At the front of a robot gripper something must close the case and hold the worm's front bearing. It also meets whatever is pushed in between the jaws.

Measured from the case's front face and the worm axis: the case has a 36 mm bore through its front wall, which is 6 mm thick, and is hollow behind it. The bearing is an angular contact 7200 (10 x 30 x 9), its rear face 12 mm inside the case, and the worm's end is flush with its front face. Gripping pushes the worm forward with up to 3.2 kN. Four M3 threads are at 40 mm across the jaws by 34 mm.

A separate lid begins 25 mm above the axis and must come off alone. Four 4 mm access holes on a 42 mm circle in the case's face have to be covered. The motor goes in through the same bore, so your part is fitted after it. 50 a year, used wet.

A plate with a spigot does all of it in one piece, milled from 6061-T6 bar and anodised.

The plate is 52 x 48 mm and 4 mm thick. At 48 mm it ends 24 mm above the axis, 1 mm short of the lid, so the lid lifts without touching it. It also covers the four access holes. Bare metal on metal would let water in, so the plate is bedded in sealant, and its screws get a thread locker that seals.

The spigot is 35.96 mm across and 12 mm long. Its first 6 mm fit the bore, so it centres the bearing on the worm axis. The seat is 29.99 mm and 9 mm deep. The outer ring pushes on a shoulder between 25 and 30 mm: 3,200 N on 216 mm² is 15 N/mm². Inside it a recess 1.5 mm deep lets the inner ring and the worm's end turn free.

The thrust pulls the palm off the case, 800 N on each M3 screw, which is within reach of a 10.9 screw. The screws are countersunk so that nothing catches between the jaws.

CAD program (build123d, mm):

```python
"""Palm. z runs forward along the worm axis, with the case's front face at z = 360; x is across the jaws, and y points up to the lid."""

import math
from dataclasses import dataclass, replace
from build123d import *

CASE_FRONT = 360
WORM_BEARING = 348
CLEARANCE = {2.9: 3.4, 3: 3.4, 4: 4.5, 4.8: 5.5, 5: 5.5, 6: 6.6, 8: 9}
HEAD_D = {2.9: 5.5, 3: 5.5, 4: 7, 4.8: 9, 5: 8.5, 6: 10, 8: 13}
FLIP = Rot(180, 0, 0)
SIDES = (1, -1)


def corners_of(size, at=(0, 0)):
    return [(at[0] + i * size[0] / 2, at[1] + j * size[1] / 2) for i in SIDES for j in SIDES]


def outline(points, corner=fillet):
    """A polygon; a third number rounds (or chamfers) that corner."""
    if sum(a[0] * b[1] - a[1] * b[0] for a, b in zip(points, [*points[1:], points[0]])) < 0:
        points = points[::-1]
    stops, edges = [], []
    for before, p, after in zip([points[-1], *points], points, [*points[1:], points[0]]):
        at = Vector(p[:2])
        if len(p) == 2:
            stops.append((at, at))
            continue
        back, on = (Vector(before[:2]) - at).normalized(), (Vector(after[:2]) - at).normalized()
        half = math.radians(back.get_angle(on)) / 2
        leg = p[2] / math.tan(half) if corner is fillet else p[2]
        stops.append((at + back * leg, at + on * leg))
        crown = at + (back + on).normalized() * (p[2] / math.sin(half) - p[2])
        edges.append(Edge.make_three_point_arc(stops[-1][0], crown, stops[-1][1]) if corner is fillet else Edge.make_line(*stops[-1]))
    edges += [Edge.make_line(a[1], b[0]) for a, b in zip(stops, [*stops[1:], stops[0]]) if (a[1] - b[0]).length > 1e-6]
    return Sketch([Face(Wire(edges))])


def rect(x0, x1, y0, y1, r=0):
    with BuildSketch() as sketch:
        with Locations(((x0 + x1) / 2, (y0 + y1) / 2)):
            RectangleRounded(abs(x1 - x0), abs(y1 - y0), r) if r else Rectangle(abs(x1 - x0), abs(y1 - y0))
    return sketch.sketch


def centred(width, height, r=0):
    return rect(-width / 2, width / 2, -height / 2, height / 2, r)


def slot(a, b, width):
    with BuildSketch() as sketch:
        SlotCenterPoint(((a[0] + b[0]) / 2, (a[1] + b[1]) / 2), b, width)
    return sketch.sketch


def prisms(sketches, z0, z1, plane=Plane.XY):
    """The solids that one sketch, or a list of them, sweeps from z0 to z1 above a plane."""
    plane = Plane(plane) if isinstance(plane, Location) else plane
    faces = [f for s in (sketches if isinstance(sketches, list) else [sketches]) for f in s.faces()]
    return [Solid.extrude(plane.offset(z0) * f, plane.z_dir * (z1 - z0)) for f in faces]


def pad(sketches, z0, z1, plane=Plane.XY):
    add(prisms(sketches, z0, z1, plane))


def pocket(sketches, z0, z1, plane=Plane.XY):
    add(prisms(sketches, z0, z1, plane), mode=Mode.SUBTRACT)


def turn(profile, mode=Mode.ADD):
    revolve(Plane.XZ * outline([(p[0] / 2, *p[1:]) for p in profile], chamfer), Axis.Z, mode=mode)


@dataclass
class Screws:
    """Like screws. Each seat lies under a head with z out of it; grip is the thickness that they clamp."""
    size: float
    length: float
    grip: float
    seats: list
    kind: str = "ISO4762"

    def at(self, *places):
        return replace(self, seats=[place * seat for place in places for seat in self.seats])

    def seen_from(self, place):
        return self.at(place.inverse())


def seats(points, z, place=Location(), down=False):
    return [place * Pos(x, y, z) * (FLIP if down else Location()) for x, y in points]


def drill(places, d, z0, z1):
    with Locations(*[place * Pos(0, 0, (z0 + z1) / 2) for place in places]):
        Cylinder(d / 2, abs(z1 - z0), mode=Mode.SUBTRACT)


def clear(screws, sink=0):
    """Clearance holes, with their countersinks, or with counterbores so deep."""
    drill(screws.seats, CLEARANCE[screws.size], -screws.grip, 0)
    if sink:
        drill(screws.seats, HEAD_D[screws.size] + 0.7, 0, sink)
    if screws.kind == "ISO10642":
        with Locations(*screws.seats):
            Cone(screws.size / 2, 1.12 * screws.size, 0.62 * screws.size, align=(Align.CENTER, Align.CENTER, Align.MAX), mode=Mode.SUBTRACT)


PALM_SCREWS = Screws(3, 10, 4, seats(corners_of((40, 34)), CASE_FRONT + 4), "ISO10642")

with BuildPart() as part:
    pad(centred(52, 48, 4), CASE_FRONT, CASE_FRONT + 4)
    turn([(0, CASE_FRONT), (35.96, CASE_FRONT), (35.96, WORM_BEARING, 0.5), (29.99, WORM_BEARING, 0.4), (29.99, 357), (25, 357), (25, 358.5), (0, 358.5)])
    pocket([slot((x - 5, -9), (x + 5, 9), 3) for x in (-15, -5, 5, 15)], CASE_FRONT + 3, CASE_FRONT + 4)
    clear(PALM_SCREWS)

result = part.part
```
